- Job: cover a toy's lower gear tray and join it to the gearbox above.
- Datum: spin axis and the tray's rim, z = 0, up positive.
- Tray: 34.8 mm round, with a 10.4 mm lobe at (-14.3, -10.0) and 5 mm ears at (16.0, 9.3), (-13.1, 13.1) and (0, -18.5). Each ear has a gripping hole for a 2.5 mm pin, 3 deep.
- Gearbox: flat floor at z = 1.2, with gripping holes for 2.5 mm pins, 2.8 deep and open at the top, at (10.5, -4) and (-7.5, -1).
- Passing through: a fixed hex shaft, 3 across flats, on the axis; a turning pinion, 6.25 across, in the lobe.
- From below, a gear's 5.8 mm collar carries the toy's weight, 1.1 N, on this part while it turns at 41 rpm.
- Gear forces push tray and gearbox apart sideways with 2.1 N.
- Push fits by hand, indoors. 200,000 needed yearly.

The space between rim and floor is 1.2 mm, so this is a flat ABS plate of that thickness with the tray's outline. ABS is stiff enough because the gearbox floor backs it right where the collar presses.

Moulded pins do the joining: three point down into the ears and two point up into the gearbox. All are 2.5 mm across and 2.8 long, with a 0.3 mm chamfer to find their holes. In the ears that leaves 0.2 mm under the tips, so the plate seats on the rim first. The 2.1 N sideways load is small: over the two upper pins it makes 2.1 / (2 x 4.9) = 0.2 MPa.

The hex shaft gets a 4 mm hole, which still leaves the collar a ring of contact from 4 to 5.8 mm. The pinion gets 7.2 mm, nearly 0.5 clear all round, with 1.6 mm of lobe left outside it. Everything draws straight, so the tool needs no slides.

The model, in build123d:

```python
"""Lower gearbox lid."""

import math
from build123d import *

DRAFT = 1
LEAD_IN = 0.3
PEG_D = 2.5
PEG_LENGTH = 2.8
EYE_D = 5
MODULE = 0.5
PINION_TEETH = 10
OUTPUT_TEETH = 60
AXLE_ANGLE = 215
HEX_PASS_D = 4


def shaft_at(origin, teeth, angle):
    """Where a shaft stands whose gear and its mate have so many teeth together."""
    reach = MODULE * teeth / 2
    return origin[0] + reach * math.cos(math.radians(angle)), origin[1] + reach * math.sin(math.radians(angle))


CENTRE = (0, 0)
AXLE_AT = shaft_at(CENTRE, OUTPUT_TEETH + PINION_TEETH, AXLE_ANGLE)
BOX_FEET = [(10.5, -4), (-7.5, -1)]  # pegs that point up into the gearbox's holes
TRAY_D = 34.8
TRAY_LOBE_D = 10.4
COVER_T = 1.2
TRAY_EAR_R, TRAY_EAR_ANGLES = 18.5, (30, 135, 270)
PINION_PASS_D = 7.2
TRAY_EARS = [(TRAY_EAR_R * math.cos(math.radians(a)), TRAY_EAR_R * math.sin(math.radians(a))) for a in TRAY_EAR_ANGLES]


def circle(at, d):
    with BuildSketch() as outline:
        with Locations(at):
            Circle(d / 2)
    return outline.sketch


def prism(outline, start, end, taper=DRAFT, plane=Plane.XY):
    """An outline drawn out from one level to another, narrowing by the draft."""
    way = plane.z_dir * math.copysign(1, end - start)
    base = plane.offset(start) * outline
    with BuildPart() as solid:
        extrude(base, amount=abs(end - start), dir=way)
        if taper:
            sides = [f for f in solid.faces() if abs(f.normal_at().dot(way)) < 0.01]
            draft(sides, Plane(plane.offset(start).origin, z_dir=way), taper)
    return solid.part


def raise_up(outline, start, end, taper=DRAFT, plane=Plane.XY):
    add(prism(outline, start, end, taper, plane))


def cut_out(outline, start, end, taper=DRAFT, plane=Plane.XY):
    add(prism(outline, start, end, taper, plane), mode=Mode.SUBTRACT)


def peg(outline, start, end, plane=Plane.XY, taper=0):
    """A peg or tenon with a lead-in at its tip."""
    with BuildPart() as solid:
        raise_up(outline, start, end, taper, plane)
        chamfer(solid.faces().sort_by(Axis(plane.origin, plane.z_dir))[-1 if end > start else 0].edges(), LEAD_IN)
    add(solid.part)


def tray_outline(inset=0):
    with BuildSketch() as outline:
        Circle(TRAY_D / 2 - inset)
        add(circle(AXLE_AT, TRAY_LOBE_D - 2 * inset))
        if not inset:
            with Locations(*TRAY_EARS):
                Circle(EYE_D / 2)
    return outline.sketch


with BuildPart() as lid:
    raise_up(tray_outline(), 0, COVER_T)
    for at, d in ((CENTRE, HEX_PASS_D), (AXLE_AT, PINION_PASS_D)):
        cut_out(circle(at, d), 0, COVER_T, 0)
    for at in TRAY_EARS:
        peg(circle(at, PEG_D), 0, -PEG_LENGTH)
    for at in BOX_FEET:
        peg(circle(at, PEG_D), COVER_T, COVER_T + PEG_LENGTH)

result = lid.part
```
